- Connects two neighbouring AA cells in series at one end of a battery bay: the plus pole of one, and a coil spring that presses on the minus pole of the other.
- From a datum on the bay's floor, midway between the cells: the cell axes are 7.6 mm to either side and 7.4 mm up.
- It stands against the bay's end wall, in a gap of 0.6 mm behind three posts, all 8.9 mm high. The middle one is 7.4 mm wide, centred on the datum. The outer ones start 11.5 mm to either side of the datum.
- Under it the floor, 1.6 mm thick, has a slot of 0.6 x 3.2 mm.
- The spring is 4.8 mm outside, of 0.5 mm wire, and is soldered on. It pushes with about 7 N.
- 0.55 A in use, 1.5 A with a motor stalled.
- It must stay in when the cells are out. Leaking cells and damp hands are to be expected.
- Two in each toy, 600,000 a year.

A flat plate does nearly all of this, so it is stamped from 0.4 mm brass strip, which slides easily into the 0.6 mm gap. Brass conducts well and solders. Nickel plating keeps the contact faces from tarnishing.

The plate is 25.2 mm long, so that it reaches 5 mm past each cell's axis, and 11.2 mm high. On each axis a pip is embossed, 0.9 mm high and 3.7 mm across at its foot. One touches the cell's plus pole. The other fits the 3.8 mm inside of the spring and centres it for soldering. With the same pip at both ends, the plate works either way round, which suits a bay where the poles alternate.

The posts keep the plate upright but would let it lift out. So a 3 mm tail goes down through the floor's slot and is folded over behind it. The upper corners are rounded to 2 mm.

The model, in CadQuery:

```python
"""Link contact."""

import cadquery as cq

CELL_PITCH = 15.2
CELL_DEPTH = 23
BAY_FLOOR = 15.6
CONTACT_T = 0.4
CONTACT_W = 10
PIP_D = 1.9
PIP_H = 0.9
BAY_WALL = 1.6
TAIL_W = 3
TAIL_BEND = 0.3
TAIL_FOLD = 2.1

span = CELL_PITCH
low, high = BAY_FLOOR - CELL_DEPTH, 3.8
behind = BAY_FLOOR - CELL_DEPTH - BAY_WALL - 0.05

# The origin is midway between the cells at the height of their axes, 7.4 mm above the datum on the floor.
plate = (
    cq.Workplane("XY")
    .center(0, (low + high) / 2)
    .rect(span + CONTACT_W, high - low)
    .extrude(CONTACT_T)
    .edges("|Z and <Y").fillet(1)
    .edges("|Z and >Y").fillet(2)
)

# The tail runs out through the bay's wall and folds down behind it
tail = (
    cq.Workplane("YZ")
    .moveTo(low + 1, 0)
    .lineTo(behind + TAIL_BEND, 0)
    .tangentArcPoint((behind, -TAIL_BEND), relative=False)
    .lineTo(behind, -TAIL_FOLD)
    .lineTo(behind - CONTACT_T, -TAIL_FOLD)
    .lineTo(behind - CONTACT_T, -TAIL_BEND)
    .tangentArcPoint((behind + TAIL_BEND, CONTACT_T), relative=False)
    .lineTo(low + 1, CONTACT_T)
    .close()
    .extrude(TAIL_W / 2, both=True)
)

# Pressed pips: raised on one side, hollow on the other
pip = cq.Solid.makeCone(PIP_D / 2 + PIP_H, PIP_D / 2, PIP_H)
pips = (
    cq.Workplane("XY")
    .pushPoints([(-span / 2, 0), (span / 2, 0)])
    .eachpoint(lambda loc: pip.moved(loc), useLocalCoordinates=True)
)

result = plate.union(tail).union(pips.translate((0, 0, CONTACT_T))).cut(pips)
```
